The motor that rolls a robot's forearm drives this gear, the first of three reductions.

Requirements, with positions along the gear's own shaft:

- Mate with a hardened motor pinion of 18 teeth, module 1, 20° pressure angle, at 44 mm centre distance. Its teeth span 6.5–16.5 mm.
- Sit on a shaft seat 15.03 mm across, from 7 to 16.5 mm, where a shoulder ends it. A 4 mm key stands 1.5 mm proud of the seat.
- Keep off the bearing's fixed outer ring, which ends at 7 mm, and off a neighbouring gear that crosses at 17.2 mm.
- Carry 4.5 N m steadily and 9.1 N m at peak, in both directions, at up to about 1,030 rpm in grease.
- Later stages take up their own play, but this mesh has no such help, so keep its play small.
- 1,000 a year.

Twice 44 less 18 gives 70 teeth, and a tip diameter of 72 mm. The width is 9 mm: the wheel bears on the shoulder at 16.5 and ends at 7.5, half a millimetre from the bearing ring and wholly within the pinion's face.

The load is light, 9.1 / 0.035 = 260 N at the teeth. A plain disc without web or hub is enough, and it's quick to turn, broach and hob. The pinion is hard, so the wheel is case-hardened 16MnCr5 too.

The bore is 15.00 mm and grips the seat by 0.03 mm. That gives about 200 MPa, which at a friction of 0.12 holds some 60 N m. The key only stops creep, so its keyway is 1.8 mm deep and leaves the key 0.3 mm free on top.

The teeth are thinned by 0.05 mm, to allow for growth in hardening without binding. The bore is ground afterwards, set up from the pitch line, so that the teeth run true.

The part in FreeCAD (millimetres):

```python
"""First wheel of J4, the joint that rolls the forearm. Its z = 0 lies at 7.5 mm on the shaft, and z points to the shoulder."""

import math
import FreeCAD as App
import Part
from FreeCAD import Vector

LEAD_IN = 0.5
KEY_WIDE, KEY_DEPTH = 4, 2.5  # DIN 6885 width, depth in the shaft
BACKLASH = 0.05
MODULE, TEETH = 1, 70
WHEEL_WIDE = 9
WHEEL_BORE = 15


def polar(radius, angle):
    return Vector(radius * math.cos(math.radians(angle)), radius * math.sin(math.radians(angle)), 0)


def toothed_prism(height):
    """Involute tooth gaps, 20 degrees, with a tooth on +x."""
    pitch_r = MODULE * TEETH / 2
    base_r, root_r, out_r = pitch_r * math.cos(math.radians(20)), pitch_r - 1.25 * MODULE, pitch_r + 1.1 * MODULE
    mid_r = (root_r + out_r) / 2

    def involute(r):
        return math.tan(math.acos(base_r / r)) - math.acos(base_r / r)

    def half_gap(r):
        return 90 / TEETH + math.degrees(BACKLASH / 2 / pitch_r + involute(r) - involute(pitch_r))

    edges, pitch = [], 360 / TEETH
    for k in range(TEETH):
        gap = (k + 0.5) * pitch
        down = [polar(r, gap - half_gap(r)) for r in (out_r, mid_r, root_r)]
        up = [polar(r, gap + half_gap(r)) for r in (root_r, mid_r, out_r)]
        edges += [
            Part.Arc(*down).toShape(),
            Part.LineSegment(down[-1], up[0]).toShape(),
            Part.Arc(*up).toShape(),
            Part.LineSegment(up[-1], polar(out_r, gap + pitch - half_gap(out_r))).toShape(),
        ]
    return Part.Face(Part.Wire(edges)).extrude(Vector(0, 0, height))


# Turned blank, with a lead-in at both ends of the bore
tip_r = MODULE * (TEETH + 2) / 2
blank = Part.makeCylinder(tip_r, WHEEL_WIDE).cut(Part.makeCylinder(WHEEL_BORE / 2, WHEEL_WIDE))
bore_rims = [e for e in blank.Edges if isinstance(e.Curve, Part.Circle) and abs(e.Curve.Radius - WHEEL_BORE / 2) < 1e-6]
blank = blank.makeChamfer(LEAD_IN, bore_rims)

# The seam of the blank lies in a tooth gap, so that each tooth tip is one face
blank = blank.rotated(Vector(0, 0, 0), Vector(0, 0, 1), 180 / TEETH)
wheel = blank.common(toothed_prism(WHEEL_WIDE))

# Hub keyway
keyway_top = WHEEL_BORE / 2 + KEY_WIDE - KEY_DEPTH + 0.3
wheel = wheel.cut(Part.makeBox(keyway_top, KEY_WIDE, WHEEL_WIDE, Vector(0, -KEY_WIDE / 2, 0)))

result = wheel
Part.show(result)
```
